When the motor lets go, something must straighten each knuckle of a robotic hand. Please design the return spring.

The joint turns 90° about a 3 mm sleeve. The spring has a bay 3.6 mm wide on that sleeve. Measured from the axis, with the digit straight, a pocket in the fixed side, its rear wall 2.2 mm behind the axis, runs 10.4 mm away from the fingertip. In the moving segment a wall 3.6 mm behind the axis offers support up to 9.1 mm toward the fingertip.

The digit's own weight asks up to 3 N mm with the hand held level, so the spring must give more than that when open. When shut it may ask no more than 15 N mm of the motor. It works through the full 90° at every grasp, indoors. Twenty-five a year.

The torque must start above 3 N mm and stay below 15 N mm over 90°. A soft torsion spring with preload does this. I coil 0.45 mm music wire to a mean diameter of 4 mm with six turns, fitted with 45° of preload.

With its legs it works like about 6.5 turns, which gives 5.1 N mm per radian: 4 N mm open and 12 N mm shut. The shut bending stress is 32 x 12/(3.14 x 0.45³) = 1340 MPa. The coil's curvature raises it 1.09 times on the inside, to 1460 MPa, about 60% of the wire's tensile strength of some 2400 MPa, which music wire this thin bears.

Closing winds the coil tighter. Its bore shrinks from 3.55 to about 3.3 mm and still clears the 3 mm sleeve. The coil is 3.3 mm wide at rest and fits the bay as it grows. The legs, 9.4 and 8.6 mm long, are straight and drop into place without hooks. The model shows the spring as fitted in the straight digit, its legs 170.5° apart. It must be wound with the arm 45° further back, the legs 125.5° apart, or it gives no torque when open.

The model, in FreeCAD:

```python
"""Knuckle spring, drawn as fitted in the straight digit; free, its arm leans 45 degrees further back. 4 N mm open, 12 N mm and 1460 MPa shut."""

import math
import FreeCAD as App
import Part
from FreeCAD import Vector


class Spring:
    def __init__(self, wire, turns, pitch, lean):
        self.wire = wire
        self.turns = turns
        self.pitch = pitch
        self.lean = lean


KNUCKLE_SPRING = Spring(0.45, 6, 0.48, 9.5)
SPRING_R = 2
SPRING_FOOT = 9.4
SPRING_ARM = 8.6


def polar(r, angle):
    return r * math.cos(math.radians(angle)), r * math.sin(math.radians(angle))


Z = Vector(0, 0, 1)


def spring_wind(s):
    return 360 * s.turns - s.lean


def coil_point(s, angle):
    return Vector(s.pitch * (angle - spring_wind(s) / 2) / 360, *polar(SPRING_R, angle))


def arm_way(s):
    return Vector(0, *polar(1, 90 - s.lean))


s = KNUCKLE_SPRING

steps, runs, wind = 10 * s.turns, (0.05, 0.15, 0.4, 0.7, 1), spring_wind(s)
foot = [coil_point(s, 0) - Z * (SPRING_FOOT * k) for k in reversed(runs)]
arm = [coil_point(s, wind) + arm_way(s) * (SPRING_ARM * k) for k in runs]
coil = [coil_point(s, wind * k / steps) for k in range(steps + 1)]

curve = Part.BSplineCurve()
curve.interpolate(Points=foot + coil + arm, InitialTangent=Z, FinalTangent=arm_way(s))
start, end = curve.FirstParameter, curve.LastParameter
middle = curve.parameterAtDistance(curve.length() / 2, start)
path = Part.Wire([Part.Edge(curve, start, middle), Part.Edge(curve, middle, end)])

profile = Part.Wire([Part.makeCircle(s.wire / 2, foot[0], Z)])
result = path.makePipeShell([profile], True, False)
Part.show(result)
```
